- Job: close a round hole in the outer wall of an orthosis's wrist spiral, so that dirt and splashes stay out of the lead channel behind it.
- Hole: 3.0 mm in diameter, square to the surface. Datum is the outer face at the hole's axis.
- The wall's inner face slopes: it lies about 3.7 mm below the datum on the hole's axis, 3.2 mm at one side of the hole and 4.5 mm at the other. Behind it the channel is free to about 5.1 mm below the datum; a thin lead runs past there.
- It is pushed in from outside by hand, before the channel is closed, and must stay in when a sleeve rubs over it.
- No load but that rubbing. Sweat, rinsing, skin contact. 2,000 a year.

Nobody can reach behind the wall once the channel is closed, so the plug has to hold itself. A soft piece with a barb does that, and silicone stands sweat and skin.

The stem is 3 mm in diameter, like the hole, and 3.5 mm long. Behind a sloping wall that is 1 mm too short on the thick side: there the barb would stay squeezed in the hole, and it would open behind less than half of the hole's edge, so it couldn't be trusted to stay in. A longer stem has no room, since 4.5 mm and the barb's 1 mm would reach 5.5 mm deep. So the body's designer is asked to face the wall flat from the channel's side, before the channel is closed: square to the hole and centred on it, 4.4 mm wide and 3.4 mm below the datum. Where the wall is thinner than that already, it stays as it is. Then the barb, which is 4 mm wide, opens just behind the wall and catches 0.5 mm all round. It tapers over 1 mm to a 2.4 mm tip, which finds the hole and lets the rubber fold inward on the way through. The tip ends 4.5 mm deep, clear of the channel's floor. The plug is drawn for the faced wall, and mustn't be relied on in a body without it.

Outside, a 5.5 mm head covers the hole's edge by 1.25 mm. It is only 1.2 mm high, with a 0.9 mm round on its rim, so a sleeve slides over it. The mould parts along the axis, which frees the barb.

The part in OpenSCAD (millimetres):

```openscad
// Spiral plug.

$fn = 96;

PLUG_D = 5.5;
PLUG_H = 1.2;
PLUG_ROUND = 0.9;
PLUG_STEM_D = 3;
PLUG_STEM = 3.5;  // needs the body's wall faced 3.4 below the datum, behind the hole
PLUG_BARB_D = 4;
PLUG_BARB_L = 1;

module plug() {
    rotate_extrude()
        polygon(concat(
            [
                [0, -PLUG_STEM - PLUG_BARB_L],
                [PLUG_STEM_D / 2 - 0.3, -PLUG_STEM - PLUG_BARB_L],
                [PLUG_BARB_D / 2, -PLUG_STEM],
                [PLUG_STEM_D / 2, -PLUG_STEM],
                [PLUG_STEM_D / 2, 0],
                [PLUG_D / 2, 0]
            ],
            [for (i = [0 : $fn / 4])
                let (a = i * 360 / $fn)
                [PLUG_D / 2 - PLUG_ROUND + PLUG_ROUND * cos(a),
                 PLUG_H - PLUG_ROUND + PLUG_ROUND * sin(a)]],
            [[0, PLUG_H]]
        ));
}

plug();
```
